Four of these are needed a year, two for each animatronic figure. The part is the hub of a forearm: it holds the elbow's bearings between two side plates.

Datum: the pivot axis, with x towards the wrist.

- Bearings: two 608 (22 mm outside, 7 mm wide), each flush with an outer face.
- Spacer: a loose tube in the bore between the two outer rings, 21.8 mm outside, 18 mm inside and 21 mm long.
- Side plates: their inner faces are 35 mm apart. Each has an 18 mm hole on the pivot and 4.5 mm holes at x = 22 and 38 mm for M4 screws.
- Stop pin: fixed to the upper arm, 12 mm across, parallel to the pivot and 25 mm from it. As the elbow moves, the pin sweeps from 207 to 293 degrees, measured from x. Nothing here may touch it.
- Load: up to 400 N on one bearing.
- Indoors; swings through about 86 degrees.

Both bearings must share one axis, so I put them in one through bore, milled in a single setting from 6061 aluminium. Two separate rings would depend on the side plates for alignment.

The bore is 22 mm all the way, with a small lead-in at each end. It needs no inner lips: the plates' 18 mm holes overlap the outer rings and keep them from moving outward, and the spacer, 35 - 2 x 7 = 21 mm long, keeps them from moving inward. The seat pressure is low, 400/(22 x 7) = 2.6 MPa.

The stop pin limits the width. At 293 degrees its centre is 23 mm to the side and its surface 17 mm. I make the block 30 mm wide, which leaves 2 mm there and a 4 mm wall round the bore. The end at the pivot is round, with a 15 mm radius.

The body runs to x = 46 mm, 8 mm past the last screw. M4 threads 9 mm deep enter from both faces.

The model, in build123d:

```python
"""Elbow block."""

from collections import namedtuple
from build123d import *

Bearing = namedtuple("Bearing", "code bore outside width inner")
B608 = Bearing("608", 8, 22, 7, 12.5)
FOREARM_GAP = 35
FOREARM_HALF = 15
ELBOW_SCREWS = (22, 38)
Z = Vector(0, 0, 1)
CUT = Mode.SUBTRACT
Bore = namedtuple("Bore", "at along d depth kind", defaults=["drill"])  # kind: drill, blind, tap, ream or sunk (countersunk)


def outline(points, radius=0, plane=Plane.XY):
    """A closed sketch through points, its corners rounded."""
    with BuildSketch() as sketch:
        with BuildLine():
            Polyline(*points, close=True)
        make_face()
        if radius:
            fillet(sketch.vertices(), radius)
    return plane * sketch.sketch


def drill(bores):
    def tool(b):
        mouth, r = Plane(origin=b.at, z_dir=b.along), b.d / 2
        if b.kind not in ("blind", "sunk"):
            return Solid.make_cylinder(r, b.depth, mouth)
        half = [(r, 0), (r, b.depth), (0, b.depth + 0.6 * r)] if b.kind == "blind" else [(b.d - 0.5, 0), (r, r - 0.5), (r, b.depth), (0, b.depth)]
        return mouth.location * Solid.revolve(outline([(0, 0), *half], plane=Plane.XZ).faces()[0], 360, Axis.Z)

    add([tool(b) for b in bores], mode=CUT)


def spin(profile, radius=0, mode=Mode.ADD):
    """Revolves an outline of (diameter, z) about z."""
    revolve(outline([(d / 2, z) for d, z in profile], radius, Plane.XZ), Axis.Z, mode=mode)


def box_flat(x0, x1, y0, y1, radius=0):
    return outline([(x0, y0), (x1, y0), (x1, y1), (x0, y1)], radius)


ELBOW_BLOCK_BORES = [Bore((x, 0, z), way, 4, 9, "tap") for x in ELBOW_SCREWS for z, way in ((0, Z), (FOREARM_GAP, -Z))]


def elbow_block_flat():
    with BuildSketch() as flat:
        add(box_flat(0, ELBOW_SCREWS[1] + 8, -FOREARM_HALF, FOREARM_HALF))
        Circle(FOREARM_HALF)
    return flat.sketch


with BuildPart() as piece:
    extrude(elbow_block_flat(), amount=FOREARM_GAP, dir=Z)
    seat = B608.outside
    spin([(0, 0), (seat + 1, 0), (seat, 0.5), (seat, FOREARM_GAP - 0.5), (seat + 1, FOREARM_GAP), (0, FOREARM_GAP)], mode=CUT)
    drill(ELBOW_BLOCK_BORES)

result = piece.part
```
